- A front panel of an air conditioner, hidden behind a hinged cable cover. Through it an electrician reaches the site terminals and main breaker.
- Datum: x from the middle, y from the panel's front face toward outdoors, z from the floor.
- Neighbouring panels end at z 1,121 and begin at z 1,284.
- The shell is 796 wide. Standoffs for M4 screws stand at x ±386, z 1,178 and 1,238, and at x ±317.5, z 1,152.
- Behind lies a tray with front lips up to z 1,139 and, from above, down to z 1,268. In it is a row of devices 198 long and 85 high, centred at z 1,208; the breaker stands out past the panel.
- The cover's hinges, 55 long, are joined to the panel at x ±317.5, with their axis at z 1,122.
- Site cables are anchored to it near both ends and may pull with 100 N.
- Dry indoor air; 2,000 a year.

The panel has to give hands and cables a wide way in, and still carry hinges and cable anchors at its ends. I make it of 1.5 mm galvanised steel, laser cut, brushed, bent and powder coated. As cut, the edges would nick the hands and cables that pass the window, so the flat blank is brushed on both faces until all cut edges have a radius of 0.3. The model shows them square.

It runs from z 1,122 to 1,283, with a 1 mm seam above and below. Both ends fold back 15 round the shell, which hides the joint and stiffens the edges.

The window is 540 x 120 with 5 mm corners. Its height stops 4.5 short of each tray lip, so the sheet's edge lies clear of them. Its length leaves about 170 on each side of the device row for cables to turn. Outside the window, 130 of plain sheet remains at each end for hinges and anchors.

Six 4.5 holes take the screws. Two of them lie 30 above the hinge axis, in line with the hinges, so the open cover's pull goes straight into the shell.

The model, in build123d:

```python
"""Terminal panel."""

import math
from build123d import *

# All cut edges are brushed to 0.3 before bending and powder. They are drawn square
T = 1.5
RELIEF = 2 * T + 0.5  # a flange ends this far short of a crossing fold
CLEAR = {3: 3.4, 4: 4.5, 5: 5.5, 6: 6.6, 8: 9, 10: 11}
WIDTH = 800
HEIGHT = 1900
WRAP, SEAM = 15, 1  # the panels' return round the shell; the gap between two panels
X_SCREW = 386
CROSS_SCREWS = (-302, 0, 302)
SIDE_SCREWS = [z + k * 358 for z in (97, 649, 1365) for k in (0, 1)]
ROW_IN = 11
Z_LOW_ROW, Z_DECK_ROW, Z_TOP_ROW = ROW_IN, 543, 1888
Z_TERMINAL = 1122
Z_UPPER = 1284
TERMINAL_WINDOW, WINDOW_CORNER = (540, 120), 5
Z_TRAY = 1113
TRAY_H = 181
COVER_BACK = 172
Z_COVER = Z_TERMINAL + COVER_BACK / 2
X_HINGE = 317.5
HINGE_SCREWS = [(side * X_HINGE, Z_TERMINAL + 30) for side in (-1, 1)]
ENTRY_LEVELS = (-30, 30)
CUT = Mode.SUBTRACT


def at_x(x):
    return Plane.YZ.offset(x)


def at_y(y):
    """Sketches lie in x and z; a positive extrusion runs indoors."""
    return Plane.XZ.offset(-y)


def at_z(z):
    return Plane.XY.offset(z)


def bent_line(points, radii):
    """Straights through the points, with an arc at each corner."""
    points = [Vector(p) for p in points]
    edges, last = [], points[0]
    for a, b, c, r in zip(points, points[1:], points[2:], radii):
        back, on = (a - b).normalized(), (c - b).normalized()
        half = math.radians(back.get_angle(on)) / 2
        start, end = b + back * (r / math.tan(half)), b + on * (r / math.tan(half))
        crown = b + (back + on).normalized() * (r / math.sin(half) - r)
        edges += [Edge.make_line(last, start), Edge.make_three_point_arc(start, crown, end)]
        last = end
    return [*edges, Edge.make_line(last, points[-1])]


def folded(plane, points, t=T, radius=None):
    """Section of a folded sheet: the points follow one face, and the metal lies to their left."""
    radius = radius or t
    near = [Vector(p) for p in points]
    ways = [(b - a).normalized() for a, b in zip(near, near[1:])]
    lefts = [Vector(-w.Y, w.X) for w in (ways[0], *ways, ways[-1])]
    far = [p + (a + b) * (t / (1 + a.dot(b))) for p, a, b in zip(near, lefts, lefts[1:])]
    outside = [a.cross(b).Z > 0 for a, b in zip(ways, ways[1:])]
    edges = bent_line(near, [radius + t * o for o in outside]) + bent_line(far, [radius + t * (not o) for o in outside])
    with BuildSketch(plane) as section:
        make_face([*edges, Edge.make_line(near[0], far[0]), Edge.make_line(near[-1], far[-1])])
    return section.sketch


def circles(plane, d, centres=((0, 0),)):
    with BuildSketch(plane) as sketch:
        with Locations(*centres):
            Circle(d / 2)
    return sketch.sketch


def oblong(plane, w, h, centres=((0, 0),), r=0):
    with BuildSketch(plane) as sketch:
        with Locations(*centres):
            RectangleRounded(w, h, r) if r else Rectangle(w, h)
    return sketch.sketch


def rows(*levels):
    return [(x, z) for z in levels for x in CROSS_SCREWS]


def pairs(x, levels):
    return [(side * x, z) for side in (-1, 1) for z in levels]


FRONT_LEVELS = SIDE_SCREWS + [Z_COVER + z for z in ENTRY_LEVELS]
FRONT_SCREWS = pairs(X_SCREW, FRONT_LEVELS) + rows(Z_LOW_ROW, Z_DECK_ROW, Z_TOP_ROW)


def panel_blank(low, high, screws, t=T):
    """A panel that wraps round the shell; the topmost one indoors also wraps over the roof."""
    with BuildPart() as panel:
        end = HEIGHT - RELIEF if high == HEIGHT else high - SEAM
        extrude(folded(at_z(low), [(-WIDTH / 2, WRAP), (-WIDTH / 2, 0), (WIDTH / 2, 0), (WIDTH / 2, WRAP)], t), end - low)
        if high == HEIGHT:
            extrude(folded(at_x(0), [(WRAP, HEIGHT), (0, HEIGHT), (0, HEIGHT - WRAP)], t), WIDTH / 2 - RELIEF, both=True)
        extrude(circles(at_y(t), CLEAR[4], [(x, z) for x, z in screws if low < z < high]), t, mode=CUT)
    return panel.part


with BuildPart() as panel:
    add(panel_blank(Z_TERMINAL, Z_UPPER, FRONT_SCREWS + HINGE_SCREWS))
    extrude(oblong(at_y(T), *TERMINAL_WINDOW, [(0, Z_TRAY + TRAY_H / 2)], r=WINDOW_CORNER), T, mode=CUT)

result = panel.part
```
